Heat from the six power transistors on a robot joint's drive board has to reach an aluminium plate above them. The piece in question fills the gap.

All distances are from the joint's axis. The plate has a wing, 30 mm wide, that ends 42 mm out. At 18.5 mm out it has two screw holes, 2 mm across, which must stay free. The plate's underside is 3.0 mm above the board, and the transistors stand 1.0 mm high, so 2.0 mm remain over them. Heights vary a little from one transistor to the next, and board and plate are screwed together on rigid posts.

The piece must insulate, since the transistors' tops may be live at 48 V. It should stay on the plate when the board is taken out. 4,500 a year.

Rigid posts and uneven transistors need something soft that also insulates and conducts heat: a silicone gap pad, with its own tack to hold it to the plate. It is cut from sheet with a simple knife, so the outline costs almost nothing.

The sheet is 2.5 mm thick and is squeezed to 2.0 mm over the transistors, by a fifth. That keeps contact when one stands lower than the next. A 2 mm sheet would only just touch.

The outline is 21.5 x 30 mm with 3 mm corners. It covers the wing's full width from its outer end inward, and stops 20.5 mm from the axis, 1 mm short of the screw holes.

CAD program (FreeCAD, mm):

```python
"""Arm thermal pad."""

import FreeCAD as App
import Part
from FreeCAD import Vector

PAD_T = 2.5  # squeezed to 2 on the transistors
READER_AT = 18.5
WING = (42, 30)

pad = Part.makeBox(WING[0] - READER_AT - 2, WING[1], PAD_T, Vector(-WING[0], -WING[1] / 2, 0))
corners = [e for e in pad.Edges if e.BoundBox.ZLength > PAD_T / 2]
pad = pad.makeFillet(3, corners)

result = pad
Part.show(result)
```
